- Carries a drone's 1.66 kg battery on top and up to 2 kg of camera or sensors underneath: 72 N at 2 g.
- Datum: tray centre. Level shelves support it at the corners, with M2.5 threads at (±79.4, ±35) and (±79.4, ±47).
- Four 16 mm legs pass outside the shelves at y = ±41. At the height of the tray's top, their inner faces are 83.4 mm from centre.
- The battery is held by a 25 mm strap running across in x.
- Customers' brackets vary and use small M2 screws.
- More than about 3 mm of sag would tilt a camera visibly.
- Our router takes sheet up to several millimetres, but not carbon.
- 300 a year; light.

Stiffness decides this one. Phenolic laminate suits the router but bends far more than carbon would, so I make it 3 mm thick. With all 72 N at the centre of a 159 mm span, the 104 mm wide middle sees about 18 MPa. On simple supports it would sag nearly 4 mm. With the load spread out and the ends screwed flat to their shelves, I expect less than 2 mm, to be confirmed by loading one.

The outline is 166 × 115 mm. Its ends stop at 83 mm, just inside the legs. Between the legs each end is notched back to 75 mm, which gives the strap a place to sit without slipping sideways. The long edges are drawn in to 52 mm between the corners.

Eight 2.7 mm holes meet the shelves' threads. For the customers' brackets there are 56 holes of 2.2 mm, spread over all four quarters, and four larger ones near the corners take cable ties.

The model, in build123d:

```python
"""Battery tray."""

from math import cos, radians, sin
from build123d import *

ARM_Z = 303  # the arms' axes above the floor
M2_CLEAR = 2.2
M25_CLEAR = 2.7
PLATE_T = 2
CLAMP_H = 17.5  # each half, from the arm's axis
LEAN = 20
LEG_X, LEG_Y = 53.5, 41  # where the legs' axes meet the bottom plate
TRAY_Z = 175  # the tray's underside
SHELF_DROP = 1.5
TRAY_SCREW_X, TRAY_SCREW_Y = -13, 6  # from the leg's axis, along the tray
TRAY_T = 3  # as stiff in this laminate as 1.5 mm of carbon: it sags under 2 mm at 2 g
TRAY = ((46, 52, 4), (52, 57.5, 4), (83, 57.5, 5), (83, 25, 4), (75, 14.5, 4))  # x, y, corner radius
TRAY_HOLES = ((18.5, 44), (23.5, 44), (32.5, 44), (37.5, 44), (4, 37), (15, 37), (11.5, 35), (27.5, 35), (35.5, 35),
              (27.5, 29.5), (23.5, 28), (37.5, 28), (27.5, 22.5), (27.5, 3.5))  # for M2 screws
TRAY_TIE_HOLE = (73, 47)
BOTTOM_Z = ARM_Z - CLAMP_H - PLATE_T
SIN = sin(radians(LEAN))
COS = cos(radians(LEAN))
TRAY_RUN = (BOTTOM_Z - TRAY_Z - SHELF_DROP) / COS


def quadrants(points):
    return sorted({(sx * x, sy * y) for x, y in points for sx in (1, -1) for sy in (1, -1)})


def mirrored(corners):
    """Corners on +y, followed by their mirror images on the way back."""
    return [*corners, *((x, -y, r) for x, y, r in reversed(corners))]


def rounded(corners):
    """A polygon through (x, y, corner radius)."""
    with BuildSketch() as sketch:
        with BuildLine():
            Polyline([(x, y) for x, y, _ in corners], close=True)
        make_face()
        if sketch.faces()[0].normal_at().Z < 0:
            add(-sketch.faces()[0], mode=Mode.REPLACE)
        for x, y, r in corners:
            if r:
                fillet(sketch.vertices().sort_by_distance((x, y, 0))[0], r)
    return sketch.sketch


TRAY_SCREWS = quadrants([(LEG_X + TRAY_RUN * SIN + TRAY_SCREW_X, LEG_Y + y) for y in (TRAY_SCREW_Y, -TRAY_SCREW_Y)])

right = mirrored(TRAY)
outline = rounded([*right, *((-x, -y, r) for x, y, r in right)])
with BuildPart() as tray:
    with BuildSketch():
        add(outline)
        with Locations(quadrants(TRAY_HOLES)):
            Circle(M2_CLEAR / 2, mode=Mode.SUBTRACT)
        with Locations(TRAY_SCREWS + quadrants([TRAY_TIE_HOLE])):
            Circle(M25_CLEAR / 2, mode=Mode.SUBTRACT)
    extrude(amount=TRAY_T)

result = tray.part
```
